A finger latch on a robot vacuum's water tank pivots on 3 mm pins that lie in slots open at the top, and this part keeps them there and stops the latch in its closed position. From the robot's centre on the floor, the pins are at y −147, z 66; the latch's flat arm runs rearward from them with its top at z 67.5, and a spring lifts it with 1.2 N at y −169.5. Supports on the tank end at z 67.6, with 1.75 mm pilots at (±17, −142.5), in a pocket 50 mm wide whose front wall is at y −137.3. As the tank slides out, a rib 22 mm wide passes over the middle at z 70.5. Water may splash here; 1,000,000 are needed a year.

One flat plate does both jobs. It lies on the supports at z 67.6, which leaves the pivots 0.1 mm, and it reaches 6.5 mm behind them over the latch's arm. The spring presses the arm up against that rear edge with 1.2 × 22.5 / 6.5 = 4 N, so the latch rests without rattling.

The plate is 40 × 14.9 mm and 1.8 mm thick. Its top is at z 69.4, so the rib passes 1.1 mm above. The two screws sit 17 mm from the middle, outside the rib's 11 mm, so their heads don't meet it either. I mould it in clear PC, which carries the small load easily and isn't harmed by splashes. It has no ribs or undercuts, so the tool is a plain two-part one.

CAD program (CadQuery, mm):

```python
"""Latch plate."""

import cadquery as cq


def both(*places):
    """The places and their mirror images on the left."""
    return [(side * x, y) for x, y in places for side in (1, -1)]


SMALL_CLEAR = 2.4
LATCH_X = 20
LATCH_SCREWS = both((17, -142.5))
LATCH_SEAT = 67.6

result = (
    cq.Workplane("XY", origin=(0, (-153.5 - 138.6) / 2, LATCH_SEAT))
    .rect(2 * LATCH_X, 153.5 - 138.6)
    .extrude(1.8)
    .edges("|Z")
    .fillet(2)
    .cut(
        cq.Workplane("XY", origin=(0, 0, LATCH_SEAT))
        .pushPoints(LATCH_SCREWS)
        .circle(SMALL_CLEAR / 2)
        .extrude(1.8)
    )
)
```
